Please design the plate that closes the underside of a steering servo for muddy off-road cars. Measure heights from its own outer face.

The case above has an outline of 65.4 x 29.4 mm. It has a recess of 63.7 x 27.7 mm that ends at height 3.8, and its rim stands at 2.65; a 1 mm foam cord must be squeezed to 0.65 mm under that rim. Four 2.5 mm screws at (±29.1, ±11.1) pass up through the plate. Their heads are 5.5 mm across and 1 mm high and mustn't stand proud. Each has a 0.6 mm O-ring on its shank.

A circuit board, 51.2 x 25.2 mm and centred over the plate, lies at height 3.8. A foam pad, 12 x 19 x 3 mm, is stuck under it at x = −9.5 and wants 2.1 mm of room. The lead's grommet, 8 mm wide, comes down to height 2.45 at the −x end. Make it impossible to fit the wrong way round. 10,000 a year.

Making both ends alike answers the wrong-way-round worry: there is a gap for the grommet at each end, the pad's bed is long enough for both positions, and the posts are symmetrical.

It is a 2 mm plate, moulded in PA6-GF30. A lip 1.8 mm high rises to 3.8 and meets the end of the case's recess, which holds the seam at 0.65 mm however hard the screws are turned. The lip has 0.1 mm of play all round and solid pads at the corners, where the screws pull. At each end it is lowered to 2.65, so it squeezes the grommet by 0.2 mm.

The pad needs its floor at 1.7, so its bed is sunk 0.3 mm into the plate. Four posts stop 0.2 mm under the board and catch it in a crash.

The screw heads sit in recesses 1.1 mm deep, 0.1 mm below the surface. Above each seat a slightly tapered gland presses the O-ring onto the plain shank.

The model, in FreeCAD:

```python
"""Bottom cover. Both ends are alike, so that it fits either way round."""

from math import radians, tan
import FreeCAD as App
import Part
from FreeCAD import Vector

CASE_L, CASE_W, CASE_R = 66, 30, 2
DRAFT = 1  # degrees, on covers and short features
DEEP_DRAFT = 0.5  # degrees, on deep walls, ribs and cores
SEAM_GAP = 0.65  # a foam ring fills each seam
Z_LOW_SEAM = 2
Z_HIGH_SEAM = 35.8
Z_CASE_FOOT = Z_LOW_SEAM + SEAM_GAP
FOOT_INSET = (Z_HIGH_SEAM - Z_CASE_FOOT) * tan(radians(DEEP_DRAFT))
LIP_L = 63.5
LIP_W = 27.5
LIP_R = 1
LIP_H = 1.8
LIP_WALL = 0.9
LEAD_IN = 0.3
SCREW_X, SCREW_Y, SCREW_BOSS_R = 29.1, 11.1, 2.5  # case screws
SCREW_HEAD_D = 5.5
SCREW_CLEAR = 2.8
Z_SCREW_SEAT = 1.1
CORNERS = [(sx * SCREW_X, sy * SCREW_Y) for sx in (-1, 1) for sy in (-1, 1)]
RIB_T = 1.4
LEDGE_X = -12.5
BASE_R, BOARD_POST_D, BOARD_POST_Y, BOARD_PLAY = 0.7, 2, 11.4, 0.2
SCREW_GLAND_D = 3.6
SCREW_GLAND_END_D = 3.4
SCREW_GLAND_H = 0.8
Z_BOARD = 3.8
FOAM_X = -9.5
FOAM_L = 12
FOAM_W = 19
FOAM_R = 1
FOAM_ROOM = 2.1
COLLAR_W = 8


def rounded(length, width, radius, z):
    """Wire of a rounded rectangle, centred on the Z axis at height z."""
    x, y = length / 2 - radius, width / 2 - radius
    centres = [(x, y), (-x, y), (-x, -y), (x, -y)]
    arcs = [
        Part.makeCircle(radius, Vector(cx, cy, z), Vector(0, 0, 1), 90 * i, 90 * i + 90)
        for i, (cx, cy) in enumerate(centres)
    ]
    edges = []
    for i, arc in enumerate(arcs):
        before = arcs[i - 1]
        edges.append(Part.makeLine(before.valueAt(before.LastParameter), arc.valueAt(arc.FirstParameter)))
        edges.append(arc)
    return Part.Wire(edges)


def block(length, width, radius, z, height):
    return Part.Face(rounded(length, width, radius, z)).extrude(Vector(0, 0, height))


def bay(length, width, z, height):
    """Room between the four screw bosses."""
    x, y = SCREW_X - SCREW_BOSS_R, SCREW_Y - SCREW_BOSS_R
    room = block(length, 2 * y, 0.8, z, height).fuse(block(2 * x, width, 0.8, z, height)).removeSplitter()
    at_boss = [
        e for e in room.Edges
        if abs(abs(e.CenterOfMass.x) - x) < 0.01
        and abs(abs(e.CenterOfMass.y) - y) < 0.01
        and abs(e.CenterOfMass.z - z - height / 2) < 0.01
    ]
    return room.makeFillet(SCREW_BOSS_R, at_boss)


def drafted(length, width, radius, z0, z1, angle):
    """A rounded block from z0 up or down to z1, narrowing by the draft angle."""
    inset = abs(z1 - z0) * tan(radians(angle))
    far = rounded(length - 2 * inset, width - 2 * inset, radius - inset, z1)
    return Part.makeLoft([rounded(length, width, radius, z0), far], True, True)


z_lip_top = Z_LOW_SEAM + LIP_H
base = drafted(CASE_L - 2 * FOOT_INSET, CASE_W - 2 * FOOT_INSET, CASE_R - FOOT_INSET, Z_LOW_SEAM, 0, DRAFT)
base = base.makeFillet(BASE_R, [e for e in base.Edges if abs(e.CenterOfMass.z) < 0.01])

# Lip with corner pads, lowered at each end for the grommet
lip = block(LIP_L, LIP_W, LIP_R, Z_LOW_SEAM, LIP_H)
lip = lip.makeChamfer(LEAD_IN, [e for e in lip.Edges if abs(e.CenterOfMass.z - z_lip_top) < 0.01])
lip = lip.cut(bay(LIP_L - 2 * LIP_WALL, LIP_W - 2 * LIP_WALL, Z_LOW_SEAM, LIP_H))
for x in (-LIP_L / 2, LIP_L / 2):
    corner = Vector(x - 2 * LIP_WALL, -(COLLAR_W + 0.2) / 2, Z_CASE_FOOT)
    lip = lip.cut(Part.makeBox(4 * LIP_WALL, COLLAR_W + 0.2, LIP_H, corner))
cover = base.fuse(lip).removeSplitter()

# Bed of the board's pad, and posts that back the board in a crash
cover = cover.cut(
    drafted(2 * abs(FOAM_X) + FOAM_L + 1, FOAM_W + 1, FOAM_R, Z_LOW_SEAM, Z_BOARD - FOAM_ROOM, 10)
)
post = drafted(RIB_T, BOARD_POST_D + 0.6, 0.5, Z_LOW_SEAM, Z_BOARD - BOARD_PLAY, DRAFT)
posts = [
    post.translated(Vector(sx * LEDGE_X, sy * (BOARD_POST_Y + 0.4), 0))
    for sx in (-1, 1) for sy in (-1, 1)
]
cover = cover.multiFuse(posts).removeSplitter()

# Screw holes, each with a recess for the head and a gland for its ring
for x, y in CORNERS:
    seat = Vector(x, y, Z_SCREW_SEAT)
    cover = cover.cut(Part.makeCylinder(SCREW_HEAD_D / 2 + 0.1, Z_SCREW_SEAT, Vector(x, y, 0)))
    cover = cover.cut(Part.makeCone(SCREW_GLAND_D / 2, SCREW_GLAND_END_D / 2, SCREW_GLAND_H, seat))
    cover = cover.cut(Part.makeCylinder(SCREW_CLEAR / 2, z_lip_top, seat))

result = cover.removeSplitter()
Part.show(result)
```
